A spinning blade makes the flash that ducks see from far off. I need one that reads as a mallard's wing, printed on both faces, for a decoy that carries two: 4,000 a year in all.

It is cemented into a forked holder on the motor's shaft. Datum: the middle of the slot's floor, with the shaft axis pointing up. The slot is 14 mm wide, and reaches 38 mm up on one edge and 32 mm on the other. It is 1.7 mm across at the taller edge, and its draft widens it to 1.95 mm at the other.

The blade spins about the axis at 600 rpm. Keep inside a radius of 60 mm, and no more than 12 mm below the slot's floor, where the decoy's back comes close. The holder stands in a round socket 19 mm in diameter, whose top is 1.2 mm below that floor; clear it too. The motor gives 0.012 N·m running, most of which the shaft seal may need. Its plain bushes dislike unbalance. Rain, sun and frost.

Printing on both faces and a flat slot both point to sheet. Rigid PVC, 1.5 mm thick, prints and cements well, fits the slot with 0.1 mm of cement a side at the taller edge and 0.23 mm at the other, and is cut on a steel-rule die. Its weakness is frost, in which it turns brittle, so it needs a cold drop test.

The outline is a wing shape about 104 mm across and 117 mm along the shaft. It reaches 54 mm from the axis and about 10 mm below the slot's floor. A straight edge 14 mm wide sits on that floor. Beside it, the lower edge clears the socket's rim by about 0.8 mm.

The wing is lopsided to look at, but the areas on the two sides balance: the centroid lies within 0.5 mm of the axis. At 16 g and 62.8 rad/s that is at most 0.016 × 0.0005 × 3,950 = 0.03 N of side force. The two sides sit at different heights, though, so the spin also rocks the shaft with about 0.02 N·m, and the bushes need a running test.

Air drag takes about 0.0016 N·m, which leaves the motor some 0.010 N·m for its seal.

The part in FreeCAD (millimetres):

```python
"""Blade, drawn lying flat: the origin is on the slot's floor, +Y is up along the shaft's axis, and the axis runs at half the thickness, z = 0.75."""

import FreeCAD as App
import Part
from FreeCAD import Vector

HOLDER_WIDE = 14
BLADE_T = 1.5
BLADE_EDGE = [(-HOLDER_WIDE / 2, 5), (-26, 13), (-40, 22), (-47, 29), (-50, 40), (-49, 56), (-44, 76), (-36, 92), (-22, 103), (-7, 107), (5, 102),
              (22, 82), (39, 50), (49, 21), (54, 0), (52, -9.5), (42, -9.5), (25, -5), (HOLDER_WIDE / 2, 0)]

points = [Vector(x, y, 0) for x, y in BLADE_EDGE]
curve = Part.BSplineCurve()
curve.interpolate(points)
corner = Vector(-HOLDER_WIDE / 2, 0, 0)
outline = Part.Wire([
    curve.toShape(),
    Part.LineSegment(points[-1], corner).toShape(),
    Part.LineSegment(corner, points[0]).toShape(),
])
blade = Part.Face(outline).extrude(Vector(0, 0, BLADE_T))

result = blade
Part.show(result)
```
